- The hand's surface on a motorised arm trainer, for clients who may not be able to hold on.
- Datum: the inner end of a freely turning aluminium core, 22 mm across and 89.6 mm long. This part is fixed on it.
- The core's spindle and its circlip reach 94.2 mm from the datum. The circlip is 18 mm across, and neither may rub or be touched.
- An 80 mm wide hook and loop wrap goes round the grip and holds an 84 mm wide mitt. Neither may creep off sideways.
- Someone may lean on it with 300 N.
- Sweat, and disinfectant after each client.
- 2,000 a year.

The spindle's end turns against the core, so it has to be shut in. The grip is a rubber sleeve closed at its outer end. Its bore is 97 mm deep, 2.8 mm more than the spindle needs, and the end wall is 5 mm thick.

The bore of 22.05 mm leaves a thin gap for glue on the core. A 5 mm wall makes the grip 32 mm across, soft enough to lean on and easy to close a hand round.

A flange at each end, 44 mm across and 5 mm thick, keeps wrap and mitt in place. Between them are 92 mm for the 84 mm mitt. Edges and flange roots have 2 mm radii, which are kind to the hand and easy to wipe.

The flanges rule out pulling the grip endways from a plain cavity. It is therefore pressed in two halves that part on a plane through its axis, round a core pin drawn from the open end.

The model, in FreeCAD:

```python
"""Grip. A closed rubber sleeve with a flange at each end."""

import FreeCAD as App
import Part
from FreeCAD import Vector

GRIP_D, GRIP_FLANGE_D, GRIP_FLANGE_T, GRIP_LENGTH = 32, 44, 5, 102
CORE_D = 22
GLUE_GAP = 0.05
GRIP_WALL = (GRIP_D - CORE_D) / 2


def grip_shape():
    grip = Part.makeCylinder(GRIP_D / 2, GRIP_LENGTH)
    for z in (0, GRIP_LENGTH - GRIP_FLANGE_T):
        grip = grip.fuse(Part.makeCylinder(GRIP_FLANGE_D / 2, GRIP_FLANGE_T, Vector(0, 0, z)))
    grip = grip.removeSplitter()
    rims = [e for e in grip.Edges if isinstance(e.Curve, Part.Circle)]
    return grip.makeFillet(2, rims)


core = Part.makeCylinder((CORE_D + GLUE_GAP) / 2, GRIP_LENGTH - GRIP_WALL)
grip = grip_shape().cut(core)

result = grip
Part.show(result)
```
